- Closes the underside of a steel control box on an outdoor ride, and comes off for work on the wiring when the box is on the bench.
- The box's opening is 146 mm wide and 131 mm from front to rear. Its lower edge is the datum for height.
- Its front and rear walls each have two 4.5 mm holes, 50 mm either side of the middle and 11 mm up.
- Once fitted, the rear half of the box sits on a plastic torso. The front half overhangs it, beginning 2 mm behind the box's centre.
- Some rain gets in round the joystick and must get out without running on to the torso.
- It carries only loose leads.
- 400 needed a year.

With hardly any load, what matters is fit, access and drainage. The floor is 2 mm S235 sheet, laser-cut and folded, then powder-coated. It measures 145 × 130 mm, which leaves 0.5 mm on each side in the opening. A gap of 0.2 mm would be too tight: the coats on floor and box, some 0.07 mm each, take 0.14 mm of it, and folding can put either part 0.3 mm out. With both parts out the wrong way, that is 0.14 + 0.6 / 2 = 0.44 mm a side, so the floor still goes in.

The box's holes are in its front and rear walls, so the floor has an 18 mm upturned rim along those two edges only. Each rim has two 3.2 mm pilot holes, 50 mm either side of the middle and 11 mm up, for 4.2 mm tapping screws. These hold well enough in 2 mm steel for a cover that seldom comes off, and save four nuts. The other two edges stay flat, so there are just two bends.

A 6 mm drain hole lies 50 mm ahead of the centre. There the box overhangs, so water drips clear of the torso; a hole in the middle would sit almost on its edge. The hole alone would not keep water off the torso, though: the gap round the floor runs along the rear half too, and the flat side edges let water into it. So this gap is sealed from below along the rear and both sides with neutral-cure silicone, wiped flush and left to cure before the box goes on to the torso; the bead is cut when the floor comes off, and renewed afterwards.

CAD program (CadQuery, mm):

```python
"""Pod floor. It unscrews for the wiring; the hole drains the pod, and silicone seals the gap along the rear and both sides."""

import cadquery as cq

POD = (150, 135, 120)
PILOT = 3.2  # for 4.2 tapping screws in sheet
DRAIN = 6  # diameter of the drain hole
POD_FLOOR_RIM, POD_FLOOR_SCREWS, SHEET_ROOM = 18, (50, 11), 0.5  # the last: on each side, for the coats and the scatter of folding
SIDES = (1, -1)  # left, right

POD_THICK = 2

width, depth = (size - 2 * (POD_THICK + SHEET_ROOM) for size in POD[:2])


def block(depth, bottom, radius):
    """A block up to the top of the rim, its lower front and rear edges rounded."""
    return (
        cq.Workplane("XY", origin=(0, 0, bottom))
        .box(width, depth, POD_FLOOR_RIM - bottom, centered=(True, True, False))
        .faces("<Z")
        .edges("|X")
        .fillet(radius)
    )


rim_holes = (
    cq.Workplane("XZ")
    .pushPoints([(side * POD_FLOOR_SCREWS[0], POD_FLOOR_SCREWS[1]) for side in SIDES])
    .circle(PILOT / 2)
    .extrude(depth, both=True)
)
drain = cq.Workplane("XY").center(0, -50).circle(DRAIN / 2).extrude(POD_THICK)

result = (
    block(depth, 0, 2 * POD_THICK)
    .cut(block(depth - 2 * POD_THICK, POD_THICK, POD_THICK))
    .cut(rim_holes)
    .cut(drain)
)
```
